Three AA cells keep a robot's position sensors alive when it is switched off. They sit inside the rear of its base, and a dealer must be able to take them out with this part. Datum: the middle of the base's rear opening.
- Opening: 86 mm wide, 50 mm high, in a flat painted face.
- Threads in that face: M4, 98 mm apart across and 46 mm apart in height, their centre 1 mm above the datum.
- Another panel ends 30 mm below the datum.
- Cell holder: 72 mm across its ears, 47 mm high, centred on the datum. Its ears are 2 mm thick, with 3.4 mm holes 65 mm apart, and its M3 screws are 6 mm long.
- Protection to IP40.
- 1,000 a year.

If the holder is fixed to the lid, cells and lid come out together and nobody has to reach into the base. The lid therefore needs threads, and these set its thickness. A 6 mm screw through a 2 mm ear has 4 mm left, so I use 4 mm plate: eight turns of M3, and no screw tip outside.

S235 plate is laser cut, tapped, tumbled and painted. Its outline is 110 × 58 mm with 4 mm corners. That overlaps the opening by 12 mm at the sides and at least 3 mm above and below, and leaves 2 mm to the panel underneath. Lying flat on the face, it needs no gasket for IP40. Four 4.5 mm holes, each 6 mm from the edges, pass the M4 screws.

CAD program (CadQuery, mm):

```python
"""Battery cover.

x runs across, y up and z out of the base. The inner face lies on z = 0, and the middle of the opening at y = 124.
"""

import cadquery as cq

PLATE = 4  # the base's panels
M3 = 3
M4_CLEAR = 4.5
PANEL_WIDTH = 110
BATTERY_COVER = (96, 154)  # from, to in height
PANEL_EDGE = 6  # to its screws
CORNER = 4
HOLDER_SCREWS = 65
HOLDER_HEIGHT = 124

height = BATTERY_COVER[1] - BATTERY_COVER[0]
middle = sum(BATTERY_COVER) / 2

result = (
    cq.Workplane("XY", origin=(0, middle, 0))
    .box(PANEL_WIDTH, height, PLATE, centered=(True, True, False))
    .edges("|Z")
    .fillet(CORNER)
    .faces(">Z")
    .workplane(origin=(0, middle, PLATE))
    .rarray(PANEL_WIDTH - 2 * PANEL_EDGE, height - 2 * PANEL_EDGE, 2, 2)
    .hole(M4_CLEAR)
    .faces(">Z")
    .workplane(origin=(0, HOLDER_HEIGHT, PLATE))
    .pushPoints([(HOLDER_SCREWS / 2, 0), (-HOLDER_SCREWS / 2, 0)])
    .hole(M3)
)
```
